Loose cover for a reagent bath in a slide stainer, to slow evaporation between runs.
- Datum: the top of the bath's flat rim, which measures 75.4 x 164 mm with R8 corners.
- Reagent baths stand side by side at 80 mm pitch, each with its own cover. Any one must lift off without moving the next.
- The deck lies 9.5 mm below the rim. A fingertip must get under the cover's edge from the front.
- It comes off by hand with 2 N at most, and it must not slide off when knocked.
- If it is left on by mistake, a slide rack comes down on it with up to 30 N. The rack must stay on top.
- Ethanol, xylene and stains touch it. It is washed and autoclaved at 121 °C.
- 2,400 a year, twelve in each machine.

The pitch leaves little width. A cover 78.6 mm wide keeps 1.4 mm from its neighbour and still has 0.8 mm between skirt and rim on each side. Lengthwise it is 170 mm, with 2.2 mm to spare at each end.

It is a flat sheet with four short skirts, so its own weight holds it and the skirts stop it from sliding. They reach 3.2 mm below the rim's top, which leaves 6.3 mm above the deck for a fingertip. No knob is needed, and a rack lowered onto it by mistake lands on a flat top that rests on the rim.

Stainless 316 stands the reagents and the autoclave. At 0.8 mm the cover weighs about 12,000 mm³ x 0.008 g = 96 g, so it lifts with 1 N. Laser cutting and four straight bends make it without a press tool. Left square, the cut edges could cut a fingertip that lifts the cover by its skirt, or tear its glove. So the blank is deburred and all its edges are rounded by about 0.2 mm before it is bent. The model shows this on the skirts' lower edges, where the fingers lift; the skirts' short side edges are rounded too, but drawn square. The skirts stop short of the corners, which stay open and rinse clean.

The model, in OpenSCAD:

```openscad
// Lid.

$fn = 96;

TANK_T = 0.8;
LID_W = 78.6;
LID_L = 170;
LID_H = 4;
EDGE_R = 0.2;  // on all edges of the blank, before bending; drawn on the skirts' lower edges only

w = LID_W / 2;
l = LID_L / 2;
low = TANK_T - LID_H;
eps = 0.01;

// Area under a bend line: top corners of radius r about centres at x = +-c, y = z, open down to bottom
module arch(c, z, r, bottom) {
    hull() {
        for (x = [-c, c])
            translate([x, z]) circle(r);
        translate([-c - r, bottom]) square([2 * (c + r), z - bottom]);
    }
}

// Sheet of thickness t folded down at both ends, with inside radii of t
module folded(half, t, length) {
    c = half - 2 * t;
    z = TANK_T - 2 * t;
    linear_extrude(height = length, center = true) {
        difference() {
            arch(c, z, 2 * t, low + EDGE_R);
            arch(c, z, t, low + EDGE_R - eps);
        }
        // Rounded lower end of each skirt: a small arch, upside down
        for (s = [-1, 1])
            translate([s * (half - t / 2), 0]) rotate(180)
                arch(t / 2 - EDGE_R, -low - EDGE_R, EDGE_R, -low - t);
    }
}

union() {
    rotate([90, 0, 90]) folded(l, TANK_T, 2 * (w - 2 * TANK_T));
    rotate([90, 0, 0]) folded(w, TANK_T, 2 * (l - 2 * TANK_T));
}
```
